When a turntable swings in, its rim pushes a funnel lever aside through this roller.
- Datum: top face of the lever's boss, on the axle's axis, z up.
- It runs on a sealed ball bearing, 19 mm outside, z 3.5 to 9.5 mm.
- Axle end and clip, up to 11 mm across, reach z 11.7 mm.
- Turntable rim: anodised aluminium, 118 mm radius, z 1 to 15 mm. It turns at up to 120°/s while it pushes with up to 30 N.
- With the table parked, the rim stands 25.6 mm from the axle's axis and must not touch.
- A tube rack passes over at z 17.5 mm.
- Drips of buffer fall from above; the bearing should stay dry.
- One per machine, 1,000 a year.

Drips come from above, so the roller is a cap with a closed roof over its bearing. Acetal runs quietly on the anodised rim without scratching it, and takes a press fit.

It is 33 mm across, which leaves 7 mm of wall round the bearing and about 9 mm of air to the parked rim. At 120°/s the rim moves at 0.25 m/s and the roller turns at some 140 rev/min.

The height is 16 mm, 1.5 mm under the passing rack. Large radii at top and bottom leave a flat tread from z 3 to 10 mm. Its middle lies level with the middle of the bearing, so the push doesn't tilt the cap.

The seat is bored to 18.92 mm, a press of 0.08 mm on the bearing, and stops at a shoulder. A 16 mm recess above it clears clip and axle. Seat and tread are turned in one chucking, so they run true to each other.

The part in CadQuery (millimetres):

```python
"""Roller. A cap that is pressed over its bearing, and sheds splashes past it.

Drawn at its height in the machine: the top face of the lever's boss, z = 0 in the brief, lies at z = 181 here.
"""

import cadquery as cq

ROLLER_Z, ROLLER_TOP, ROLLER_R = 181, 197, 16.5
ROLLER_BEARING = (184.5, 190.5)             # a sealed 626, level with the turntable's rim

base = cq.Workplane("XY", origin=(0, 0, ROLLER_Z))
bearing_seat = base.circle(9.46).extrude(ROLLER_BEARING[1] - ROLLER_Z)
relief = base.circle(8).extrude(ROLLER_BEARING[1] + 3 - ROLLER_Z)

roller = (
    base.circle(ROLLER_R).extrude(ROLLER_TOP - ROLLER_Z)
    .faces("<Z").edges().fillet(3)
    .faces(">Z").edges().fillet(6)
    .cut(bearing_seat)
    .cut(relief)
    .faces("<Z").edges(cq.selectors.RadiusNthSelector(0)).chamfer(0.5)
)

result = roller
```
